- The handle of a locking mains connector, and the guard against sharp bending where its cord leaves.
- Datum: centre of the connector's face, z toward the cord.
- It starts at z = 37, behind a hard nose of 28.3 x 20.3 mm that is fitted later.
- A release collar round the nose ends at z = 35.5, with an opening of 28.7 x 20.7 mm there. The user draws it back 3 mm, over the front of the handle.
- Inside is a PVC block, 25.3 x 17.3 mm at z = 37, with a 14 x 11.5 mm neck at z = 45 and a 17 x 14 mm swelling at z = 51.5. It surrounds a PVC jacket 8 mm across.
- The cord may be pulled with 100 N; unplugging takes up to 50 N by hand.
- Volume: 200,000 a year.
- Nothing may reach past z = 90.

Since the core and the jacket are PVC, a PVC body fuses to both. It is insert moulded in a tool that parts through the cord's axis, and it also closes round the core's neck and swelling.

The front matches the nose at 28.3 x 20.3 mm, then falls away at once. At z = 38.5, where the drawn collar ends, it is 28.2 x 19.8 mm, so the collar passes over it.

The grip narrows to 25 x 18 mm at z = 44 and rises to 22 mm high at z = 53.5. That gives fingers a 2 mm step on each broad side to pull against.

From there a tail tapers from 16 to 12 mm and ends at z = 78. Three rings of four slots, 1 mm wide at the jacket and wider outside, make it flexible; 3 mm spines run through all three rings and keep it in one piece under a pull.

CAD program (CadQuery, mm):

```python
"""Connector body."""

from math import radians, tan
import cadquery as cq

SOFT_DRAFT = 1  # on the PVC mouldings
NOSE_L = 37
EDGE = 0.6
SPIGOT = (25.3, 17.3, 2.6)  # the connector's inner mould fills the back of the nose
CONNECTOR_INNER = [(NOSE_L, *SPIGOT), (40.5, 19, 13, 3), (45, 14, 11.5, 3), (51.5, 17, 14, 3), (54, 9, 9, 4)]
CONNECTOR_END = 78
CONNECTOR_GRIP = [(NOSE_L, 28.3, 20.3, 4), (38.5, 28.2, 19.8, 4), (41, 26.7, 18.6, 4), (44, 25, 18, 4), (48, 25, 19, 4),
                  (51, 25.5, 21.3, 4), (53.5, 25.3, 22, 4), (55.3, 23.3, 20.5, 4), (56.5, 18.5, 17, 4), (57.5, 12, 12, 4)]
TAIL_D, TAIL_TIP_D, TAIL_SLOTS, TAIL_PITCH, TAIL_SLOT_W, SPINE = 16, 12, 3, 3.8, (1, 2), 3
CORD_D = 8
JACKET_FROM = 45


def lofted(rows, ruled=False, across=False):
    """A body through rows, drafted for a mould that opens along y or, across, along x."""
    wires = []
    for z, w, h, r in rows:
        w, h = (h, w) if across else (w, h)
        top = w / 2 - h / 2 * tan(radians(SOFT_DRAFT))
        points = [(w / 2, 0), (top, h / 2), (-top, h / 2), (-w / 2, 0), (-top, -h / 2), (top, -h / 2)]
        outline = cq.Wire.makePolygon([cq.Vector(x, y, z) for x, y in points], close=True)
        row = cq.Face.makeFromWires(outline)
        corners = [v for v in row.Vertices() if abs(v.Y) > 1]
        wires.append(row.fillet2D(r, corners).outerWire())
    body = cq.Workplane(obj=cq.Solid.makeLoft(wires, ruled))
    return body.rotate((0, 0, 0), (0, 0, 1), 90) if across else body


def jacket():
    """The straight end of the jacket that lies in a mould."""
    return cq.Workplane("XY", origin=(0, 0, JACKET_FROM)).circle(CORD_D / 2).extrude(CONNECTOR_END)


def tail(start, end):
    """The strain relief: a cone with rings of four slots."""
    ring = (
        cq.Workplane("XZ")
        .polyline([(CORD_D / 2, -TAIL_SLOT_W[0] / 2), (TAIL_D / 2, -TAIL_SLOT_W[1] / 2),
                   (TAIL_D / 2, TAIL_SLOT_W[1] / 2), (CORD_D / 2, TAIL_SLOT_W[0] / 2)])
        .close()
        .revolve(360, (0, 0, 0), (0, 1, 0))
        .cut(cq.Workplane("XY").box(SPINE, 2 * TAIL_D, 2 * TAIL_PITCH))
        .cut(cq.Workplane("XY").box(2 * TAIL_D, SPINE, 2 * TAIL_PITCH))
    )
    cone = (
        cq.Workplane("XZ")
        .polyline([(0, start), (TAIL_D / 2, start), (TAIL_TIP_D / 2, end - EDGE), (CORD_D / 2, end), (0, end)])
        .close()
        .revolve(360, (0, 0, 0), (0, 1, 0))
    )
    for k in range(TAIL_SLOTS):
        cone = cone.cut(ring.translate((0, 0, end - TAIL_PITCH * (k + 1))))
    return cone


def connector_body_outside():
    return lofted(CONNECTOR_GRIP).union(tail(CONNECTOR_GRIP[-3][0], CONNECTOR_END))


result = (
    connector_body_outside()
    .cut(lofted(CONNECTOR_INNER, ruled=True, across=True))
    .cut(jacket())
)
```
